This strap steadies a diver's head inside a domed helmet shell, whose inside radius is 114 mm at the strap's upper edge, and must adjust for heads of at least 56 to 60 cm round, with a 6 mm foam lining inside it. All positions count from the shell's axis. An overhead strap, 25 mm wide, comes down inside it on both sides. Its outer faces are 89 mm from the axis, and each end has two M4 screws 6 mm before and behind the axis. At the back a 1 mm plate lies outside the strap and clamps it with two M4 screws, 30° to either side of the centre line about a point 14 mm behind the axis. The air is damp and salty and the neighbours are tinned; 200 a year.

The band has to change its length without loose ends, so it is open at the back and slides under the plate. It is 1 mm brass sheet, 25 wide like the overhead strap, laser-cut flat, rolled and tinned to match its neighbours.

The shape is an oval: two arcs of 89 mm inside radius, joined by 36 mm straight sides. Its centre lies 4 mm ahead of the shell's axis. The front comes to 112 mm, 2 mm short of the shell at the upper edge, and the spare room is left at the back, where the band grows.

Each rear end has a slot 4.5 mm wide, from 24° to 44° off the centre line, and the gap between the ends is 28°. The inside goes from about 590 to 650 mm round. The lining takes 2π × 6 = 38 mm of that, so it fits heads of 55 to 61 cm. Four 4.5 mm holes take the side screws.

The part in FreeCAD (millimetres):

```python
"""Head band."""

from math import radians, sin, tan

import FreeCAD as App
import Part
from FreeCAD import Vector

CLEAR = {3: 3.4, 4: 4.5, 5: 5.5}
DOME_R = 120
STRAP_W, STRAP_T, HEAD_R, HEAD_FLAT, HEAD_Y, HEAD_Z, HEAD_GAP = 25, 1, 89, 36, -4, 7, 14  # set forward, so that it can grow at the back
STRAP_HOLES = 12
SLOT_ANGLES = (24, 44)
STRAP_Z = HEAD_Z + STRAP_W / 2
BACK_Y = HEAD_Y + HEAD_FLAT / 2


def slot_face(a, b, side):
    """A round-ended face about the line from a to b; side is the offset to one flank."""
    end = (b - a).normalize() * side.Length
    return Part.Face(Part.Wire([
        Part.LineSegment(a + side, b + side).toShape(),
        Part.Arc(b + side, b + end, b - side).toShape(),
        Part.LineSegment(b - side, a - side).toShape(),
        Part.Arc(a - side, a - end, a + side).toShape(),
    ]))


def oval(radius):
    front = Vector(0, HEAD_Y - HEAD_FLAT / 2, HEAD_Z)
    back = Vector(0, BACK_Y, HEAD_Z)
    return slot_face(front, back, Vector(radius, 0, 0)).extrude(Vector(0, 0, STRAP_W))


def head_oval(radius, t, gap=HEAD_GAP):
    """A strip round the head, open at the back."""
    return oval(radius + t).cut(oval(radius)).cut(back_sector(gap))


def back_sector(angle):
    x = DOME_R * tan(radians(angle))
    apex = Vector(0, BACK_Y, HEAD_Z)
    outline = Part.makePolygon([
        apex,
        apex + Vector(x, DOME_R, 0),
        apex + Vector(-x, DOME_R, 0),
        apex,
    ])
    return Part.Face(outline).extrude(Vector(0, 0, STRAP_W))


screw_reach = HEAD_R + 4 * STRAP_T
side_screws = [
    Part.makeCylinder(CLEAR[4] / 2, 2 * screw_reach, Vector(-screw_reach, y, STRAP_Z), Vector(1, 0, 0))
    for y in (-STRAP_HOLES / 2, STRAP_HOLES / 2)
]

slot_x = HEAD_R * sin(radians(SLOT_ANGLES[1] - SLOT_ANGLES[0]) / 2)
slot_y = BACK_Y + HEAD_R - 4 * STRAP_T
slot = slot_face(
    Vector(-slot_x, slot_y, STRAP_Z),
    Vector(slot_x, slot_y, STRAP_Z),
    Vector(0, 0, CLEAR[4] / 2),
).extrude(Vector(0, 8 * STRAP_T, 0))

band = head_oval(HEAD_R, STRAP_T)
for screw in side_screws:
    band = band.cut(screw)
for side in (-1, 1):
    band = band.cut(slot.rotated(Vector(0, BACK_Y, 0), Vector(0, 0, 1), side * sum(SLOT_ANGLES) / 2))

result = band
Part.show(result)
```
